Each jaw of a sack gripper hinges on a fixed 15.95 mm shaft that spans two 5 mm side plates, 320 mm apart inside. This piece supports one end of the shaft at a plate's inner face and stops it from turning or sliding. The shaft has a flat there, 10 mm long and 6.8 mm from its axis, with its middle 8 mm from the plate; it faces down, where a tool can reach. The jaw's hinge, with 28 mm bush flanges at its ends, is 291 mm long and sits centrally between the plates. Each shaft end carries about 1.1 kN. The gripper works in cement dust. Four are fitted per machine, 1,200 a year.

Between plate and jaw there is 14.5 mm, and this piece should fill it so that the jaw cannot wander. At 14 mm long it leaves the jaw 1 mm of play in all.

I turn it from S355 as a ring with a 16 mm bore, to be welded to the plate. The 30 mm outside gives the 28 mm bush flange a full face to run against. Shaft pressure is low: 1,100 / (16 × 14) = 5 MPa, before counting the plate.

One radial M6 hole, 8 mm from the plate, meets the middle of the shaft's flat. A set screw there stops both turning and sliding, so wear stays in the bushes. The wall is 7 mm and the flat lies about 1 mm below the bore, so an 8 mm screw ends just under the surface and nothing sticks out.

CAD program (CadQuery, mm):

```python
"""Shaft boss."""

import cadquery as cq

JAW_BUSH = (16, 22, 16, 28, 3)  # ISO 2795
SHAFT_BOSS_D, SHAFT_BOSS_L, SET_SCREW, SET_SCREW_AT = 30, 14, (6, 1), 8
edge = 0.5

boss = (
    cq.Workplane("XY")
    .circle(SHAFT_BOSS_D / 2)
    .extrude(SHAFT_BOSS_L)
    .edges("%CIRCLE")
    .chamfer(edge)
    .faces(">Z")
    .workplane()
    .hole(JAW_BUSH[0])
)

set_screw = (
    cq.Workplane("XZ", origin=(0, 0, SET_SCREW_AT))
    .circle(SET_SCREW[0] / 2)
    .extrude(-SHAFT_BOSS_D)
)

result = boss.cut(set_screw)
```
